Three times on its way up a robot arm, a flat row of up to nine cables and hoses has to be gripped so that movement never reaches the plugs.

- The cables lie side by side on a flat bed. A notched rubber comb, 62 mm long, 10 mm wide and 8 mm high, presses on them from above.
- This part backs the comb, which is bonded to its underside, and pulls it down.
- Two M4 screws, 78 mm apart, one beyond each end of the comb. Their seats are level with the comb's top.
- Load: the comb's squeeze, and tugs along the cables at every move.
- Dry, under covers; no sharp corners near cables.
- 3,000 a year.

A straight bar is enough, since the screw seats are level with the comb's top: tightened down, the bar can't crush the cables further than the comb is cut for.

I make it 92 x 14 mm from 1.9 mm S235, laser cut and zinc plated. The 14 mm width gives the 10 mm comb 2 mm of steel on each side, and leaves 4.75 mm beside each 4.5 mm hole. The ends lie 7 mm beyond the holes' centres.

The corners have a 5 mm radius, and the pieces are tumbled before plating, so no edge can cut a cable's jacket. A plastic bar would creep under a squeeze that never lets up, and the grip would fade.

CAD program (OpenSCAD, mm):

```openscad
// Harness clamp.

$fn = 96;

THIN = 1.9;
CLEAR = 4.5;  // M4 clearance
CLAMP_PITCH = 78;
CLAMP_W = 14;

length = CLAMP_PITCH + CLAMP_W;
width = CLAMP_W;
corner = 5;
gauge = THIN;

module rounded_rectangle(size, r) {
    offset(r = r)
        square([size[0] - 2 * r, size[1] - 2 * r], center = true);
}

module clamp_screws() {
    for (x = [-1, 1] * CLAMP_PITCH / 2)
        translate([x, 0])
            circle(d = CLEAR);
}

linear_extrude(height = gauge)
    difference() {
        rounded_rectangle([length, width], corner);
        clamp_screws();
    }
```
